The rear cover of a motor's built-in drive encloses its power board and sheds that board's heat. Positions are from the shaft axis and the housing's rear rim, which is 42 mm wide and runs from 21 mm below the axis to 36.5 mm above. The board, 36.4 mm wide, has its back at 15.6 mm. A soft pad there, 23 × 10 mm and centred 0.5 mm below the axis, works at 1.15 mm thick; braking alone brings 4 W continuously. M2.5 threads lie at (±15.3, 15.3) and (±14.5, −15.3) mm in posts ending at 14 mm. The cover slides on from behind, under a 0.8 mm top panel that reaches 18.4 mm back, past a switch board 17.4 mm wide reaching 12.1 mm, and over two housing ribs 1.9 mm thick and 8 mm deep, at ±17.9 mm. It may reach 25 mm back. Indoors; 20,000 a year.

Heat has to pass from the pad to the air in one piece of metal, so the cover is die-cast in A380, drawn along the shaft. Fins, room and screw bosses all follow that direction.

A pedestal meets the pad 1.15 mm behind the board. From there heat spreads through a 2.2 mm back wall into fins up to 5 mm high. Four upright fins, 2.1 mm thick at the root and at an 8 mm pitch, stand in the middle. Their gaps are 5.9 mm at the root, because in still air, fins 57 mm tall and some 40 K warmer want about 6 mm. Eight fins at a 4 mm pitch would leave only 1.9 mm, so little air would rise between them and they would shed hardly more than a plain back. Short level fins run round the corners, and wide gaps leave room for the screw heads. The whole is 25 mm deep.

The four screw bosses stop 0.3 mm short of the board. The rim therefore bears on the housing, and the screws do not bend the board.

The roof is 1 mm below the top under the panel, which leaves 0.2 mm to slide, with a sloped lead-in. A notch for the switch board and two slots for the ribs are open at the rim for the same reason. The flat top and these cuts have no draft along the shaft, only downward, so the die needs a slide that forms them from above.

The model, in FreeCAD:

```python
"""Finned cover."""

import math
import FreeCAD as App
import Part
from FreeCAD import Vector

FRAME = 42
AXIS_Z = FRAME / 2
HEIGHT = 57.5
CORNER = 4
FRONT_L = 8
REAR_L = 9
PLATE_T = 2
COVER_L = 20
SHEET_T, STATOR_SHEETS = 0.5, 62  # the motor's stator, 31 long; it only sets how far back the housing's rim lies
STACK_L = SHEET_T * STATOR_SHEETS
POCKET_DRAFT = 3
ROOT_R = 0.6
STACK_X = FRONT_L
REAR_X = STACK_X + STACK_L
MOTOR_L = REAR_X + REAR_L
SEAM_X = MOTOR_L + PLATE_T
TOP = HEIGHT - AXIS_Z
WALL = 2
LIP_T = 1.9
LIP_PLAY = 0.15
RIB_H = 8
COVER_SCREW_X, COVER_SCREW_Y, COVER_SINK_D, COVER_SINK = 15.3, 15.3, 4.9, 0.8
LOWER_SCREW_X = 14.5
POST_D = 6
POST_H = 14
M25_CLEAR = 2.9
COVER_DRAFT, ROOM_DRAFT, ROOM_R, BACK_WALL, ROOF = 1, 1.6, 1.5, 2.2, 2.5
SEAM_LINE = 0.2  # a rebate along the outer edge; inside it the rim bears on the housing
BOSS_GAP = 0.3  # the bosses stop short of the power board
COVER_RECESS, ROOF_LEAD, ROOF_LEAD_L, NOTCH_PLAY = 1, 0.45, 2, 0.5  # it slides on under the panel
FIN_H, FIN_T, FIN_DRAFT, CROWN_R, FIN_CORNER_R, FIN_TOP_R, FIN_ROOT_R = 5, 2.1, 3, 68, 2, 4.5, 0.5
UPRIGHT_PITCH, UPRIGHT_SLOTS = 8, 3  # four fins; still air needs gaps of about 6 to rise in
LEVEL_PITCH = 5.1
UPPER_FINS, UPPER_FIRST = 4, 56.5 - AXIS_Z
LOWER_FINS, LOWER_FIRST = 5, 29.7 - AXIS_Z
PAD_W = 23
PAD_H = 10
PAD_Y = -0.5
PAD_FITTED = 1.15
PANEL_W = 39.4
PANEL_FROM = 5.7
PANEL_TO = 68.4
PANEL_R = 4
PANEL_PLAY = 0.1
BOARD_T = 1.6
SWITCH_TO = 62.1
SWITCH_W = 17.4
DOWN = Vector(0, 0, -1)


def slope(degrees):
    return math.tan(math.radians(degrees))


def corners(x, y):
    return [(x, y), (-x, y), (-x, -y), (x, -y)]


def row(count, pitch):
    return [(k - (count - 1) / 2) * pitch for k in range(count)]


COVER_SCREWS = corners(COVER_SCREW_X, COVER_SCREW_Y)[:2] + corners(LOWER_SCREW_X, COVER_SCREW_Y)[2:]


def cone(x, y, z, bottom_d, height, draft):
    """A boss or a core pin that points down from z and narrows by its draft."""
    return Part.makeCone(bottom_d / 2, bottom_d / 2 - height * slope(draft), height, Vector(x, y, z), DOWN)


def polygon(points, z=0):
    vectors = [Vector(x, y, z) for x, y in points]
    return Part.makePolygon(vectors + vectors[:1])


def rounded(points, radius, z=0):
    """A closed convex outline with round corners."""
    vectors = [Vector(x, y, z) for x, y in points]
    arcs = []
    for k, p in enumerate(vectors):
        before = (vectors[k - 1] - p).normalize()
        after = (vectors[(k + 1) % len(vectors)] - p).normalize()
        half = before.getAngle(after) / 2
        reach = radius / math.tan(half)
        middle = (before + after).normalize() * (radius / math.sin(half) - radius)
        arcs.append((p + before * reach, p + middle, p + after * reach))
    edges = []
    for k, (start, middle, end) in enumerate(arcs):
        edges.append(Part.Arc(start, middle, end).toShape())
        edges.append(Part.LineSegment(end, arcs[(k + 1) % len(arcs)][0]).toShape())
    return Part.Wire(edges)


def block(x, y, width, height, radius, depth, draft):
    """A rounded rectangle about (x, y), raised from the XY plane with draft."""
    inset = depth * slope(draft)
    wires = []
    for d, z in ((0, 0), (inset, depth)):
        points = [(x + px, y + py) for px, py in corners(width / 2 - d, height / 2 - d)]
        wires.append(rounded(points, radius - d, z))
    return Part.makeLoft(wires, True, True)


def hollow(steel, depth, radius=ROOT_R):
    """What the die's steel takes out: drafted, and rounded at its floor."""
    return steel.makeFillet(radius, [e for e in steel.Edges if abs(e.CenterOfMass.z - depth) < 0.01])


def level(y):
    """A level plane that looks down; its x and y are the piece's x and z."""
    return App.Placement(Vector(0, y, 0), App.Rotation(Vector(1, 0, 0), 90)).toMatrix()


def facing_seam(z):
    """A plane across the piece that looks toward the seam; its y is the piece's -y."""
    return App.Placement(Vector(0, 0, z), App.Rotation(Vector(1, 0, 0), 180)).toMatrix()


def panel_recess(depth):
    recess = block(0, (PANEL_FROM + PANEL_TO) / 2 - SEAM_X,
                   PANEL_W + 3 * PANEL_PLAY, PANEL_TO - PANEL_FROM + 3 * PANEL_PLAY,
                   PANEL_R + PANEL_PLAY, depth, POCKET_DRAFT)
    return recess.transformed(level(TOP))


def drive_outline(width, top):
    half = width / 2
    corner = CORNER - (FRAME - width) / 2 * (2 - math.sqrt(2))
    return [(half, top), (-half, top), (-half, corner - half), (corner - half, -half), (half - corner, -half), (half, corner - half)]


RIB_X = FRAME / 2 - WALL - LIP_PLAY - LIP_T / 2


def fin_gaps():
    """(x0, x1, y0, y1) of each gap at the fins' root: upright ones in the middle, level ones round the
    corners, and a wide one at each screw."""
    t, far = FIN_T / 2, FRAME
    gaps = [(x - UPRIGHT_PITCH / 2 + t, x + UPRIGHT_PITCH / 2 - t, -far, far) for x in row(UPRIGHT_SLOTS, UPRIGHT_PITCH)]
    edge = UPRIGHT_SLOTS * UPRIGHT_PITCH / 2
    upper = [UPPER_FIRST - k * LEVEL_PITCH for k in range(UPPER_FINS)]
    lower = [LOWER_FIRST - k * LEVEL_PITCH for k in range(LOWER_FINS)]
    side = [(edge + t, far, b + t, a - t) for fins in (upper, lower) for a, b in zip(fins, fins[1:])]
    side += [(edge - UPRIGHT_PITCH / 2, far, lower[0] + t, upper[-1] - t), (edge - UPRIGHT_PITCH / 2, far, -far, lower[-1] - t)]
    return gaps + side + [(-x1, -x0, y0, y1) for x0, x1, y0, y1 in side]


def roof_cuts():
    """Open toward the seam, so that the cover slides on: a notch for the switch board, a slot for each rib, and a lead-in under the panel."""
    depth = ROOF + ROOM_R + 0.3
    cuts = [block(0, 0, SWITCH_W + 2 * NOTCH_PLAY, 2 * (SWITCH_TO + NOTCH_PLAY - SEAM_X), 1, depth, POCKET_DRAFT)]
    for x in (-RIB_X, RIB_X):
        cuts.append(block(x, 0, LIP_T + 2 * NOTCH_PLAY, 2 * (RIB_H + NOTCH_PLAY), 0.6, depth, POCKET_DRAFT))
    cuts = [cut.transformed(level(TOP)) for cut in cuts]
    seat = TOP - COVER_RECESS
    lead = [(seat - ROOF_LEAD, 0), (TOP, 0), (TOP, ROOF_LEAD_L), (seat, ROOF_LEAD_L), (seat - ROOF_LEAD, 0)]
    face = Part.Face(Part.makePolygon([Vector(-RIB_X, y, z) for y, z in lead]))
    cuts.append(face.extrude(Vector(2 * RIB_X, 0, 0)))
    return cuts


def cover_casting():
    tip, floor, board = COVER_L + FIN_H, COVER_L - BACK_WALL, POST_H + BOARD_T
    side = FRAME / 2 - COVER_L * slope(COVER_DRAFT)
    spread = (FIN_H + 1) * slope(FIN_DRAFT)
    gaps = []
    for x0, x1, y0, y1 in fin_gaps():
        gap = block((x0 + x1) / 2, -(y0 + y1) / 2, x1 - x0 + 2 * spread, y1 - y0 + 2 * spread, 1, FIN_H + 1, FIN_DRAFT)
        gaps.append(hollow(gap, FIN_H + 1, FIN_ROOT_R).transformed(facing_seam(tip + 1)))

    inset = floor * slope(ROOM_DRAFT)
    width, top = FRAME - 2 * WALL, TOP - ROOF
    room = Part.makeLoft([
        rounded(drive_outline(width, top), ROOM_R),
        rounded(drive_outline(width - 2 * inset, top - inset), ROOM_R - inset, floor),
    ], True, True)
    room = hollow(room, floor)

    inset = tip * slope(COVER_DRAFT)
    cover = Part.makeLoft([
        polygon(drive_outline(FRAME, TOP + 2)),
        polygon(drive_outline(FRAME - 2 * inset, TOP + 2 - inset), tip),
    ], True, True)

    # the back is crowned, with round corners
    rim = side - FIN_H * slope(FIN_DRAFT)
    crown = tip - CROWN_R + math.sqrt(CROWN_R**2 - rim**2)
    points = [(rim - 0.1, crown), (side, COVER_L - 0.5), (FRAME, COVER_L - 0.5), (FRAME, 0),
              (-FRAME, 0), (-FRAME, COVER_L - 0.5), (-side, COVER_L - 0.5), (0.1 - rim, crown)]
    points = [Vector(x, TOP, z) for x, z in points]
    arc = Part.Arc(points[-1], Vector(0, TOP, tip - 0.01), points[0]).toShape()
    plan = Part.Face(Part.Wire(Part.makePolygon(points).Edges + [arc]))
    plan = plan.extrude(Vector(0, -(HEIGHT + 1), 0))
    plan = plan.makeFillet(FIN_CORNER_R, [e for e in plan.Edges
                                          if e.Length > HEIGHT and abs(e.CenterOfMass.z - crown) < 0.01])
    cover = cover.common(plan)

    for gap in gaps:
        cover = cover.cut(gap).removeSplitter()

    # the upright fins curve over the top edge
    start = Vector(-FRAME, TOP - FIN_TOP_R, tip - FIN_TOP_R)
    curve = Part.makeBox(2 * FRAME, 2 * FIN_TOP_R, 2 * FIN_TOP_R, start)
    curve = curve.cut(Part.makeCylinder(FIN_TOP_R, 2 * FRAME, start, Vector(1, 0, 0)))
    cover = cover.cut(curve)

    for x, y in COVER_SCREWS:
        cover = cover.cut(cone(x, y, COVER_L, COVER_SINK_D, COVER_SINK, 2 * POCKET_DRAFT))

    # the room, with bosses for the screws and a pedestal for the thermal pad
    cover = cover.cut(room)
    for x, y in COVER_SCREWS:
        cover = cover.fuse(cone(x, y, floor, POST_D - 0.4, floor - board - BOSS_GAP, 2 * POCKET_DRAFT))
    pedestal = block(0, -PAD_Y, PAD_W + 1, PAD_H + 1, 1.5, floor - board - PAD_FITTED, 2 * POCKET_DRAFT)
    cover = cover.fuse(pedestal.transformed(facing_seam(floor))).removeSplitter()

    cover = cover.cut(panel_recess(COVER_RECESS))
    for cut in roof_cuts():
        cover = cover.cut(cut)

    rebate = Part.makeBox(3 * FRAME, 3 * FRAME, SEAM_LINE, Vector(-1.5 * FRAME, -1.5 * FRAME, 0))
    bearing = Part.Face(polygon(drive_outline(FRAME - 2 * SEAM_LINE, TOP - SEAM_LINE)))
    rebate = rebate.cut(bearing.extrude(Vector(0, 0, SEAM_LINE)))
    return cover.cut(rebate).removeSplitter()


cover = cover_casting()
for x, y in COVER_SCREWS:
    cover = cover.cut(Part.makeCylinder(M25_CLEAR / 2, COVER_L - POST_H, Vector(x, y, POST_H)))

result = cover.removeSplitter()
Part.show(result)
```
